Main body of a three-jaw lathe chuck, 1,500 a year. Datum: chuck axis and front face; depths run back from the face.
- Three jaws at 120°, 25.96 wide, web 15.5, side grooves from 8 to 18 deep, underside at 24. Each takes 61.7 kN and 3.3 kNm of tipping.
- Behind each, a bar 33.96 × 66 slides 52 crosswise, centred 66.5 out, depth 21.55 to 63.
- Ring, bore 78, outside 176.8, depth 63 to 77; side load 130 kN.
- Cover spigot 235.96, from depth 77; three M8 screws at radius 104.
- Drive screw along the first bar, depth 47; M24 × 1.5 stud (130 kN) and M36 × 1.5 ring (91 kN) hold it, each locked by an 8 mm dowel from the rear, 82 either side of the first jaw's centreline.
- Per jaw: lock 14.96 across, 98 out and 6 aside; 12.9 release button at depth 47, kept by an M4 screw 119.5 out and 4 aside; grease nipple, shank 6.
- Indicator, 4.9 with 7.9 foot, at radius 79.
- Three M16 screws on 200; M12 lifting eye; 55 bar passes.

Coolant, chips, 3,500 rpm.

The jaw guides decide the material. Two ribs per guide, 10 mm high and 16 mm apart, hold the tipping jaw, so I use 42CrMo4 and not cast iron. The body is turned, milled from both faces, nitrided and ground; nitriding moves the long guides little.

Each guide is 26 mm wide, with 28 mm undercuts that give the grinding wheel a run-out. The bar pockets are 34 × 118 mm: 66 mm of bar plus 52 mm of travel, so their ends are the stops. Their 8.5 mm corners suit a stout cutter.

A 77.8 mm hub and a 177 mm wall share the ring's side load. The bar pockets break the wall, so I check the hub for the whole load: 130 kN / (77.8 × 14 mm²) ≈ 120 MPa. The 62 mm bore leaves the hub 7.9 mm thick.

Two blind holes near the rim balance the metal lost to the drive screw's bores. The rim swells to an edge of about 256 mm that throws coolant off, and three shallow rings on the face help to set the jaws alike.

CAD program (build123d, mm):

```python
"""Body."""

from math import cos, radians, sin
from build123d import *

JAWS = (0, 120, 240)
FLOAT = 0.2  # off the shaft where a piece finds its own centre
BODY_D, BODY_H, BORE_D, BORE_CHAMFER = 256, 82, 62, 2
NOSE_D, NOSE_H, NOSE_R = 250, 13, 3
EDGE_Z, EDGE_R, WAIST_D, REAR_D = -16, 2, 251.6, 246  # throw-off edge and convex rim
FACE_RINGS, FACE_RING_W, FACE_RING_DEPTH = (46, 58, 116.5), 3, 1
GUIDE_W, RIB_GAP, RIB_Z, RIB_H, UNDERCUT_W, GUIDE_Z, RELIEF_H = 26, 16, -8, 10, 28, -28, 1.5
MOUNT_R, MOUNT_ANGLE, MOUNT_D, MOUNT_SINK_D, MOUNT_SINK = 100, -19, 17.5, 26, 17
NIPPLE_AT, NIPPLE_D, NIPPLE_DEPTH, NIPPLE_SINK_D, NIPPLE_SINK = (84.5, 25), 6, 8, 9, 2  # for DIN 3405
GREASE_D, GREASE_DEPTH = 5, 30  # opens into the side of the bar's pocket
RIM_Z = -47  # level of the key, the release pins and the lifting thread
EYE_ANGLE, EYE_M, EYE_X, EYE_DEPTH = 175, 12, 125, 27
RING_BORE, ROOM_D, ROOM_Z, SPIGOT_D, COVER_Z = 78, 177, -63, 236, -77
HUB_D = RING_BORE - FLOAT
POCKET_R, POCKET_Z = 8.5, -21.5
BALANCE_R, BALANCE_ANGLES, BALANCE_DEPTH = 107, (79, 131), 45  # holes that make up for the spindle's bores
COVER_SCREW_R, COVER_SCREW_ANGLE, COVER_M, COVER_TAP_DEPTH = 104, 20, 8, 16
KEY_X = 66.5
TRAVEL = 52  # of a bar, from the jaw-change stop to the far one
BAR_W = 34
BAR_L = 66
SPINDLE_D = 22
NECK_D = 19
TIP_Y = 68
COLLAR_D = 31
COLLAR_Y = 74
COLLAR_T = 7
MOUTH_D, MOUTH_Y = 42, 89
THRUST_M = 36
PLUG_M = 24
PLUG_Y = 97
PLUG_ROOM = 1
DOWEL_Y = 82
DOWEL_HOLE_D = 8.1
LOCK_X = 98
LOCK_Y = -6
BUTTON_D = 13
LOCK_D = 15
TOE_L = 13
TOE_SLOT_W = 4.2
TOE_SLOT_Z = -65.5
STEM_D = 7
BUTTON_FLOOR_X = 107.5
KEEPER_AT = (119.5, -4)
KEEPER_M = 4
KEEPER_SINK_D = 7.5
KEEPER_SINK = 3
PIN_R = 79
PIN_ANGLE = 295
PIN_D = 5
FOOT_D = 8
PIN_SEAT_Z = -8


def polar(r, angle):
    return r * cos(radians(angle)), r * sin(radians(angle))


def bore(plane, d, start, end):
    """Takes a round hole along the plane's normal out of the piece in work."""
    add(Solid.make_cylinder(d / 2, abs(end - start), plane.offset(min(start, end))), mode=Mode.SUBTRACT)


def axial(at, angle=0):
    return Plane(Rot(Z=angle) * Pos(*at))


def radial(angle, y=0):
    return Plane(Rot(Z=angle) * Pos(0, y, RIM_Z) * Rot(Y=90))


def body_section():
    with BuildSketch() as section:
        with BuildLine():
            Polyline((REAR_D / 2, -BODY_H), (SPIGOT_D / 2, -BODY_H), (SPIGOT_D / 2, COVER_Z), (ROOM_D / 2, COVER_Z),
                     (ROOM_D / 2, ROOM_Z), (HUB_D / 2, ROOM_Z), (HUB_D / 2, COVER_Z), (BORE_D / 2, COVER_Z),
                     (BORE_D / 2, -BORE_CHAMFER), (BORE_D / 2 + BORE_CHAMFER, 0), (NOSE_D / 2, 0),
                     (NOSE_D / 2, -NOSE_H), (BODY_D / 2, EDGE_Z))
            ThreePointArc((BODY_D / 2, EDGE_Z), (WAIST_D / 2, (EDGE_Z - BODY_H) / 2), (REAR_D / 2, -BODY_H))
        make_face()
        rim = section.vertices().filter_by_position(Axis.X, NOSE_D / 2, BODY_D).sort_by(Axis.Y)
        fillet(rim[:2], EDGE_R)
        fillet(section.vertices().group_by(Axis.Y)[-1].sort_by(Axis.X)[-1], NOSE_R)
    return section.sketch


out = BODY_D / 2 + 1
with BuildPart() as body:
    revolve(Plane.XZ * body_section(), Axis.Z)
    with BuildSketch():  # rings to set the jaws by
        for r in reversed(FACE_RINGS):
            Circle(r + FACE_RING_W / 2)
            Circle(r - FACE_RING_W / 2, mode=Mode.SUBTRACT)
    extrude(amount=-FACE_RING_DEPTH, mode=Mode.SUBTRACT)
    with BuildSketch(*[Plane.YZ.rotated((0, 0, a)) for a in JAWS]):  # jaw guides
        for width, low, high in ((GUIDE_W, RIB_Z, 0), (UNDERCUT_W, RIB_Z, RIB_Z + RELIEF_H),
                                 (RIB_GAP, GUIDE_Z, 0), (UNDERCUT_W, GUIDE_Z, RIB_Z - RIB_H)):
            with Locations((0, (low + high) / 2)):
                Rectangle(width, high - low)
    extrude(amount=out, mode=Mode.SUBTRACT)
    with BuildSketch(Plane.XY.offset(POCKET_Z)):  # bar pockets, whose ends are the stops
        with PolarLocations(KEY_X, 3):
            RectangleRounded(BAR_W, BAR_L + TRAVEL, POCKET_R)
    extrude(amount=-BODY_H, mode=Mode.SUBTRACT)
    with PolarLocations(MOUNT_R, 3, MOUNT_ANGLE):
        CounterBoreHole(MOUNT_D / 2, MOUNT_SINK_D / 2, MOUNT_SINK)
    for a in JAWS:
        for d, depth in ((NIPPLE_SINK_D, NIPPLE_SINK), (NIPPLE_D, NIPPLE_DEPTH), (GREASE_D, GREASE_DEPTH)):
            bore(axial(NIPPLE_AT, a), d, 0, -depth)
        bore(axial(polar(COVER_SCREW_R, COVER_SCREW_ANGLE), a), COVER_M, COVER_Z, COVER_Z + COVER_TAP_DEPTH)
        bore(axial((LOCK_X, LOCK_Y), a), LOCK_D, COVER_Z, GUIDE_Z)
        bore(radial(a, LOCK_Y), BUTTON_D, BUTTON_FLOOR_X, out)
        bore(radial(a, LOCK_Y), STEM_D + FLOAT, LOCK_X, out)
        bore(axial(KEEPER_AT, a), KEEPER_SINK_D, GUIDE_Z, GUIDE_Z - KEEPER_SINK)
        bore(axial(KEEPER_AT, a), KEEPER_M, GUIDE_Z, RIM_Z)
        with BuildSketch(axial((LOCK_X - TOE_L / 2, LOCK_Y), a).offset(COVER_Z)):  # keeps the lock from turning
            Rectangle(TOE_L, TOE_SLOT_W)
        extrude(amount=TOE_SLOT_Z - COVER_Z, mode=Mode.SUBTRACT)
    bore(axial(polar(PIN_R, PIN_ANGLE)), PIN_D, 0, PIN_SEAT_Z)
    bore(axial(polar(PIN_R, PIN_ANGLE)), FOOT_D, PIN_SEAT_Z, ROOM_Z)
    for a in BALANCE_ANGLES:
        bore(axial(polar(BALANCE_R, a)), MOUNT_D, COVER_Z, COVER_Z + BALANCE_DEPTH)
    bore(radial(EYE_ANGLE), EYE_M, EYE_X - EYE_DEPTH, out)  # for a lifting eye, DIN 580 M12
    key = Plane((KEY_X, 0, RIM_Z), z_dir=(0, -1, 0))
    for d, floor in ((MOUTH_D, MOUTH_Y), (THRUST_M, COLLAR_Y), (COLLAR_D + 1, COLLAR_Y - COLLAR_T - 1), (SPINDLE_D + 1, 0)):
        bore(key, d, floor, out)
    for d, floor in ((PLUG_M + 2, PLUG_Y), (PLUG_M, TIP_Y - PLUG_ROOM), (NECK_D + 0.5, 0)):
        bore(key, d, -floor, -out)
    for y in (-DOWEL_Y, DOWEL_Y):
        bore(axial((KEY_X, y)), DOWEL_HOLE_D, COVER_Z, RIM_Z)

result = body.part
```
